A vacuum pump's oil mist cartridge is pushed into a 32.5 mm socket, and up to 0.6 bar of gas tries to drive it out again with 50 N; a spring at its free end has to hold it home. Measured from the centre of that end, which is 60 mm across with an M5 thread in the middle, the flat back of the exhaust cover lies 16 mm away and has a 42 mm gas port on the same axis that must stay largely open. The cartridge is drawn out for its yearly change through a 65 mm round window, with the spring still on it. The spring sits in warm, oily exhaust with some water vapour, and 1,500 are needed a year.

The spring must beat 50 N within 16 mm and leave the gas a way past. A strip bent into two legs does both. It is stainless spring steel, because the exhaust carries water vapour, laser cut and then bent.

Each leg is 27 mm long, 24 mm wide and 0.5 mm thick, and stands at 35° when fitted. It is bent 8° steeper than that, so closing the cover presses it about 3 mm flatter. Square to a leg the rate is 3 × 190,000 × 0.25 / 27.1³ = 7.2 N/mm. At 3.8 mm that makes 27 N, so the pair pushes with 2 × 27 / cos 35° = 66 N.

The tips land 28 mm from the axis, outside the port's 21 mm radius, so they bear on solid cover. Their corners stay within 31 mm and pass the 65 mm window. The strip crosses the port but leaves it free on both sides. The flat middle, 10 mm long with a 5.5 mm hole, seats the screw.

The part in OpenSCAD (millimetres):

```openscad
// Leaf spring.

$fn = 96;

function polar(r, angle, about = [0, 0]) = about + r * [cos(angle), sin(angle)];

GASKET_T = 1;
REED_HOLE_D = 5.5;
BULKHEAD_Y = 265;
CARTRIDGE_L = 250;
LEAF_T = 0.5;
LEAF_W = 24;
LEAF_BEND = 2.5;  // inside radius
LEAF_KNEE = 6;
LEAF_ANGLE = 35;
LEAF_TIP = polar((BULKHEAD_Y - CARTRIDGE_L + GASKET_T - LEAF_T * (1 + cos(LEAF_ANGLE)) / 2) / sin(LEAF_ANGLE),
                 LEAF_ANGLE, [LEAF_KNEE, LEAF_T / 2]);

eps = 0.01;
BEND_STEPS = 16;

// Section of the bent sheet in XZ, symmetric about x = 0.
module leaf_profile() {
    centre = [LEAF_KNEE - (LEAF_BEND + LEAF_T / 2) * tan(LEAF_ANGLE / 2), LEAF_BEND + LEAF_T];
    right = concat(
        [for (i = [0 : BEND_STEPS]) polar(LEAF_BEND + LEAF_T, -90 + LEAF_ANGLE * i / BEND_STEPS, centre)],
        [polar(LEAF_T / 2, LEAF_ANGLE - 90, LEAF_TIP), polar(LEAF_T / 2, LEAF_ANGLE + 90, LEAF_TIP)],
        [for (i = [BEND_STEPS : -1 : 0]) polar(LEAF_BEND, -90 + LEAF_ANGLE * i / BEND_STEPS, centre)]
    );
    left = [for (i = [len(right) - 1 : -1 : 0]) [-right[i][0], right[i][1]]];
    polygon(concat(right, left));
}

difference() {
    rotate([90, 0, 0])
        linear_extrude(LEAF_W, center = true)
            leaf_profile();
    translate([0, 0, -eps])
        cylinder(d = REED_HOLE_D, h = LEAF_T + 2 * eps);
}
```
